On each side of a small drone, a fan duct tilts on a fixed hollow axle. Between the body and the tilting boss a short length of axle lies bare, and grit can reach the boss's mouth. A ring is wanted to cover it.

Distances along the axle, from the aircraft's centre, in mm:
- The axle is 13.5 across up to 50, then 13.
- The boss starts at 58.5. It is 15.2 across outside and 13.5 at its mouth, and swings 25° each way.
- The ring stays still, carries no load and mustn't rub on the boss.
- It has to come off again, so that parts further in can be removed.
- Grass, dust, dry weather. 40 a year.

No load passes through it, so the fits decide everything. The ring is turned from 6061-T6 bar and painted outside.

Its bore is 13.05 mm. That slides over the 13 mm neck with a film of weak retaining compound, and stops against the 13.5 mm shoulder. The compound holds it in flight but lets it be drawn off.

It is 8 mm long and ends at 58, which leaves a gap of 0.5 mm to the turning boss. The outside is 14.4 mm: larger than the boss's 13.5 mm mouth, so grit has to turn a corner to get in, and a little smaller than the boss itself. Both outer edges have a 0.2 mm chamfer.

CAD program (CadQuery, mm):

```python
"""Collar. The axle lies along z, which points outward; z = 0 is at the axle's shoulder, 50 from the aircraft's centre."""

import cadquery as cq

NECK_D = 13
COLLAR_L = 8
COLLAR_D = 14.4
COLLAR_BORE = NECK_D + 0.05
COLLAR_EDGE = 0.2


def bush(outside, bore, length):
    return cq.Workplane("XY").circle(outside / 2).circle(bore / 2).extrude(length)


collar = (
    bush(COLLAR_D, COLLAR_BORE, COLLAR_L)
    .edges(cq.selectors.RadiusNthSelector(-1))
    .chamfer(COLLAR_EDGE)
)

result = collar
```
